This is the first gear of an actuator's reduction, on the motor shaft. It drives a 57-tooth wheel: module 1, 20° pressure angle, profile shift -0.4, at 34.15 mm centres. The ratio should be a little over 5:1.

Take the shaft's shoulder as datum. Beyond it the shaft is 5.95 mm across, with a flat 2.275 mm from its centre, and a retaining clip sits 8.3 mm out. The wheel's teeth run from 0.5 to 6.5 mm and can float 0.7 mm further out.

Torque is 0.28 N m at 4,400 rpm, in both directions, in grease for life. We build 10,000 a year, and the gear should need little or no machining.

The centres and the wheel leave room for 11 teeth, which gives 57/11 = 5.18. At 20°, so few teeth would be undercut without a profile shift of at least (17 - 11)/17 = 0.35. I use +0.4, which also balances the wheel's -0.4. The addendum is cut to 0.9, leaving tips about 0.4 mm wide instead of 0.3 mm.

The gear is pressed from steel powder, sintered and hardened. The die forms the teeth and the flatted bore together, so there is no keyway to cut. The metal between the bore and the tooth roots is 1.65 mm thick.

At 8 mm wide it covers the wheel's teeth through all their float and leaves 0.3 mm to the clip. The tooth force is only 0.28/0.0055 = 51 N.

The part in CadQuery (millimetres):

```python
"""Pinion."""

from math import acos, cos, pi, radians, sin, sqrt, tan
import cadquery as cq

PINION = (1, 11, 0.4, 0.9)
PRESSURE_ANGLE = 20
THINNING = 0.05
SHAFT_END_D = 6
SHAFT_FLAT = 2.3
PINION_W = 8


def gear_outline(module, teeth, shift, addendum):
    """Involute teeth with round roots; one tooth points along +x."""
    alpha, pitch_r = radians(PRESSURE_ANGLE), module * teeth / 2
    base_r, tip_r, root_r = pitch_r * cos(alpha), pitch_r + module * (addendum + shift), pitch_r - module * (1.25 - shift)
    thickness = module * (pi / 2 + 2 * shift * tan(alpha)) - THINNING
    foot_r = max(base_r, root_r + 0.25 * module)

    def flank(r, angle, side):
        roll = acos(base_r / r)
        return polar(r, angle + side * (thickness / 2 / pitch_r + tan(alpha) - alpha - tan(roll) + roll))

    def polar(r, angle):
        return r * cos(angle), r * sin(angle)

    radii, step = (foot_r, (foot_r + tip_r) / 2, tip_r), 2 * pi / teeth
    outline = cq.Workplane("XY").moveTo(*flank(foot_r, 0, -1))
    for angle in (i * step for i in range(teeth)):
        rise, fall = ([flank(r, angle, side) for r in radii] for side in (-1, 1))
        outline = (
            outline.threePointArc(rise[1], rise[2])
            .threePointArc(polar(tip_r, angle), fall[2])
            .threePointArc(fall[1], fall[0])
            .threePointArc(polar(root_r, angle + step / 2), flank(foot_r, angle + step, -1))
        )
    return outline.close()


def flatted():
    """The section of the bore: the motor shaft's end with 0.05 mm of clearance."""
    r = SHAFT_END_D / 2
    half_flat = sqrt(r**2 - SHAFT_FLAT**2)
    return (
        cq.Workplane("XY")
        .moveTo(SHAFT_FLAT, half_flat)
        .threePointArc((-r, 0), (SHAFT_FLAT, -half_flat))
        .close()
    )


pinion = gear_outline(*PINION).extrude(PINION_W).cut(flatted().extrude(PINION_W))

result = pinion
```
